In our hoist motor two windings at 400 V share the 24 slots of a steel core. We need the insulation between these coils and the core, one piece a slot, 48,000 a year.

The core is 76 mm long. Measured from the motor's axis, a slot is 4.3 mm wide at 29 mm and 7.2 mm wide at 40.6 mm, where its bottom corners have a radius of 1.2 mm. It opens to the bore through a mouth 1.8 mm wide. The coils are drawn in through this mouth, with the insulation already in place. Afterwards a strip 0.5 mm thick is pushed in to close the slot, between 29 and 29.5 mm from the axis; the coils must be insulated on that side too.

Beyond the core the coils run straight for 3 mm before they spread. The corners of the core are sharp. The windings may reach 140 °C, and are impregnated with varnish at the end. Copper needs the room, so keep the insulation thin.

The insulation must wrap the coils completely, yet be open while they go in. A folded strip can do both. I use aramid paper, which stands 140 °C and the creasing, cut on a steel-rule die and folded over a hot former.

At 0.18 mm thick it takes only 0.36 mm of the slot's width. It lies against both walls and the bottom, with the same 1.2 mm corners, so no copper space is lost behind it.

Its two edges stand open as the coils are drawn in. Then they are folded over them, one at 29.5 mm from the axis and the other at 29.7 mm, just under the closing strip. They overlap by 3 mm, so the coils aren't bare toward the slot's mouth.

The liner is 81 mm long and stands 2.5 mm out of the core at each end. This keeps the wires off the core's sharp corners, and it ends before the coils spread.

The model, in CadQuery:

```python
"""Slot liner. A folded strip of aramid paper, class F; its flaps stand open while the coils go in, and then close round them."""

import cadquery as cq

SIDES = (-1, 1)
STATOR_D = 96
STACK_L = 76
SLOT_ENDS = (29, 4.3, 0.3), (40.6, 7.2, 1.2)  # radius, width and corner of a slot's mouth and bottom
LINER_T = 0.18
LINER_CUFF = 2.5
LINER_FLAPS, LINER_FOLD, LINER_LAP = (29.5, 29.7), 0.5, 3  # its edges are folded over the coils under the wedge: how far from the axis, the folds' radius, and their overlap
LINER_L = STACK_L + 2 * LINER_CUFF


def slot_width(radius):
    (mouth, narrow, _), (bottom, wide, _) = SLOT_ENDS
    return narrow + (wide - narrow) * (radius - mouth) / (bottom - mouth)


def liner_half(s, flap):
    """The liner's wall on one side of the slot, with its flap lapping over to the other side."""
    base = cq.Workplane("XY", origin=(0, 0, -LINER_CUFF))
    bottom, wide, corner = SLOT_ENDS[1]
    mouth = slot_width(flap)
    wall = (
        base.polyline([(flap, -mouth / 2), (bottom, -wide / 2), (bottom, wide / 2), (flap, mouth / 2)])
        .close()
        .extrude(LINER_L)
        .edges("|Z and <X")
        .fillet(LINER_FOLD)
        .edges("|Z and >X")
        .fillet(corner)
        .faces("|Z")
        .shell(-LINER_T)
    )
    side = base.center(STATOR_D / 2, s * STATOR_D / 2).rect(STATOR_D, STATOR_D).extrude(LINER_L)
    lap = base.center(flap + LINER_T / 2, -s * LINER_LAP / 4).rect(LINER_T, LINER_LAP / 2).extrude(LINER_L)
    return wall.intersect(side).union(lap)


first, second = [liner_half(s, flap) for s, flap in zip(SIDES, LINER_FLAPS)]

result = first.union(second)
```
